A hydraulic cylinder's eye hangs on a 40 mm pin between two 20 mm steel lugs, and the gap between them is too wide for the pin. Design the support that closes this gap on each side. A machine has six, which makes 480 a year.

Measured from the middle of the eye, the lugs' inner faces are at 60 mm each way, and the eye's inner ring reaches to 20. The eye must be free to slide in without rubbing. The pin is 39.98 mm and has to pass lug and support in one line, with almost no play. The cylinder pushes with up to 111 kN, half to each side.

Room round the pin: the nearest plate edge is 38 mm from its axis, and screws of 6 mm pass the lug 43.7 mm from it.

Without support, half the force, 55.7 kN, acts 10 mm from the middle and is taken at 70, the lug's centre. That is 3.3 kNm and 530 MPa in a 40 mm pin. A ring 38 mm long on the lug's inner face reaches to 2 mm from the eye and makes one seat 58 long. With the reaction at its middle, 51 mm out, the moment falls to 2.3 kNm and the stress to about 360 MPa, which a hardened alloy pin can bear.

The boss is turned from S355, because it is welded to the lug. Its 60 mm outside leaves a 10 mm wall, 8 mm for the weld at the nearest plate edge, and room beside the screws. The 40 mm bore is finished together with the lugs after welding. All edges are broken by 1 mm, so the pin finds its way in.

The model, in CadQuery:

```python
"""Lug boss. The lug's inner face, 60 mm from the middle of the eye, lies at z = 0, and Z points to the eye."""

import cadquery as cq

EYE_PIN_D = 40
LUG_BOSS_D, LUG_BOSS_LENGTH = 60, 38  # welded inside each lug, they carry the pin up to 2 mm from the cylinder's eye
LEAD_IN = 1

bore = EYE_PIN_D

# A ring with four broken edges
result = (
    cq.Workplane("XY")
    .circle(LUG_BOSS_D / 2)
    .circle(bore / 2)
    .extrude(LUG_BOSS_LENGTH)
    .edges("%CIRCLE")
    .chamfer(LEAD_IN)
)
```
